Two of these close the tubular head of a picture light, so 40,000 are made a year.

- The tube is rolled from thin steel: 25.4 mm outside and 24.2 mm bore, with some scatter in the bore. Near each end it has one 2.4 mm hole, 3 mm in, on the side hidden from the room, for an M2 x 3 screw.
- The light unit inside ends 6.5 mm from the tube's end when centred. The cap must stop it from sliding out, leaving about 0.5 mm of play.
- At one end two leads loop up to 5 mm beyond the unit, within 8 mm of the tube's axis.
- People aim the head by holding its ends, with about 10 N.
- The outside must match the tube's polished brass look.

A press fit would be loose in one rolled tube and split the next, so the cap slides in and one screw holds it. It is turned from free-cutting steel and brass plated.

The spigot is 23.95 mm across, 0.25 mm under the bore, with a tapered lead at its tip. It reaches 6 mm in, which leaves the light unit 0.5 mm. The M2 cross hole is 3 mm from the rim's seat. The wall there is 2.5 mm thick, giving about six turns of thread, and the 3 mm screw ends inside it.

A 19 mm bore, 8.5 mm deep, hollows the cap from the inside. It makes room for the looped leads and leaves a 1.5 mm end face.

The visible rim is 4 mm long and as wide as the tube. A small bevel of 0.3 mm where it meets the tube turns any slight mismatch into an even seam, and the outer edge is chamfered by 0.5 mm.

The part in FreeCAD (millimetres):

```python
"""End cap."""

import FreeCAD as App
import Part
from FreeCAD import Vector

M2 = 2
EDGE = 0.5
TUBE_D = 25.4
CAP_T = 4
TUBE_WALL = 0.6
TUBE_BORE = TUBE_D - 2 * TUBE_WALL
CAP_SPIGOT_D, CAP_SPIGOT_L, CAP_BORE, CAP_HOLLOW = TUBE_BORE - 0.25, 6, 19, 8.5
CAP_SCREW_IN = 3
CAP_SEAM = 0.3
CAP = [(CAP_SPIGOT_D / 2 - 0.4, -CAP_SPIGOT_L), (CAP_SPIGOT_D / 2, 1 - CAP_SPIGOT_L), (CAP_SPIGOT_D / 2, 0),
       (TUBE_D / 2 - CAP_SEAM, 0), (TUBE_D / 2, CAP_SEAM), (TUBE_D / 2, CAP_T - EDGE), (TUBE_D / 2 - EDGE, CAP_T)]

screw_hole = Part.makeCylinder(M2 / 2, TUBE_D, Vector(0, 0, -CAP_SCREW_IN), Vector(1, 0, 0))

points = [(0, -CAP_SPIGOT_L), *CAP, (0, CAP_T), (0, -CAP_SPIGOT_L)]
profile = Part.Face(Part.makePolygon([Vector(x, 0, z) for x, z in points]))
bore = Part.makeCylinder(CAP_BORE / 2, CAP_HOLLOW, Vector(0, 0, -CAP_SPIGOT_L))

cap = profile.revolve(Vector(0, 0, 0), Vector(0, 0, 1), 360).cut(bore).cut(screw_hole)

result = cap
Part.show(result)
```
